When a coolant tank runs low, something must push liquid up into the pump's first impeller. Two of these parts, set opposite each other on a hub, form that screw.
- Hub: 304 stainless, vertical, 16 mm outside and 34 mm long; heights are from its lower end. It turns clockwise seen from above, at 3,390 rpm.
- Above: a fixed floor with its underside at 18 mm and a 41 mm hole, leading to an eye of 37.4 mm bore. Stay below the floor.
- Leave the lowest 2 mm of the hub free; a washer and nut go on below it.
- There is open liquid all round. At full flow (100 L/min) the screw must not be the only way in.
- Each part is joined to the finished hub for good.
- Emulsion or thin oil to 60 °C; 16,000 a year.

I make each flight from 1 mm 304 sheet: a flat curved blank, pressed into a helix and welded to the hub. Clockwise rotation from above needs a right-hand helix to lift.

It runs from the hub at 8 mm radius out to 17 mm, so the 34 mm screw feeds straight into the 37.4 mm eye. With a lead of 28 mm it sweeps 707 mm² x 28 mm x 56.5 turns a second, at most 67 L/min. That is for pick-up only; at full flow the rest of the liquid passes round the outside, so I put no tube about it.

Each flight turns through 170°. Under half a turn, it goes onto the hub from the side, and two of them nearly close the circle. The rise is 13.2 mm. Starting 3 mm up the hub, it ends at 17.2 mm, just below the floor.

CAD program (CadQuery, mm):

```python
"""Priming flight. Z = 0 is its lower edge, which sits 3 mm above the hub's lower end."""

import cadquery as cq

SHEET = 1
SLEEVE_D = 16
FLIGHT_D = 34
FLIGHT_LEAD = 28
FLIGHT_TURN = 170

r0 = SLEEVE_D / 2
r1 = FLIGHT_D / 2
z0 = 0
z1 = SHEET
turn = FLIGHT_TURN

helix = cq.Wire.makeHelix(FLIGHT_LEAD, FLIGHT_LEAD * turn / 360, r0)

result = (
    cq.Workplane("XZ")
    .polyline([(r0, z0), (r1, z0), (r1, z1), (r0, z1)])
    .close()
    .sweep(cq.Workplane(obj=helix), isFrenet=True)
)
```
